This is the soft layer of a forearm rest on a gait trainer. It is glued to a flat plywood board, 132 × 318 mm with 24 mm corner radii, and a 1 mm vinyl-coated fabric is then stretched over both and stapled underneath. Two steel nut flanges, 19 mm across and 1.3 mm high, stand on the board's face under the foam and must not be felt.

A user who hangs on his arms puts up to 450 N on one rest, spread over a forearm of roughly 80 × 250 mm. He slides his arm in from the rear, over the edge. Each machine has two rests, so we need 600 pieces a year.

Spread over the forearm, 450 N is 22.5 kPa. That squeezes a firm upholstery foam nearly flat, since it gives 40% at roughly 5 to 8 kPa, and the arm would then feel the nuts. The foam must therefore be a dense moulded grade that takes at least 25 kPa at 40% compression. I make the layer 25 mm thick: at least 15 mm is left under the full load, and the nut flanges take up only 1.3 mm of that, so they need no recess and the underside stays flat for the glue.

The plan repeats the board's 132 × 318 mm and 24 mm corners, so the fabric pulls down over one continuous side. The upper edge is rounded to 10 mm all round. The arm then slides over it without meeting a ridge, and the vinyl isn't stretched over a sharp corner.

The piece is moulded, because the rounded edge comes out of the mould alike on every one; cut sheet would need trimming by hand. It is symmetrical, so one shape serves both arms.

CAD program (FreeCAD, mm):

```python
"""Arm foam. z = 0 is the back of the 9 mm board, so the foam's underside lies at z = 9."""

import FreeCAD as App
import Part
from FreeCAD import Vector

PLY, VINYL = 9, 1
ARM_PAD = (134, 320, 25, 25, 10)

width, length, corner, thickness, edge = ARM_PAD
wide, end = width / 2 - VINYL, length / 2 - VINYL
top = PLY + thickness

foam = Part.makeBox(2 * wide, 2 * end, thickness, Vector(-wide, -end, PLY))
foam = foam.makeFillet(corner - VINYL, [e for e in foam.Edges if e.BoundBox.ZLength > thickness / 2])
foam = foam.makeFillet(edge, [e for e in foam.Edges if e.CenterOfMass.z > top - 0.001])

result = foam
Part.show(result)
```
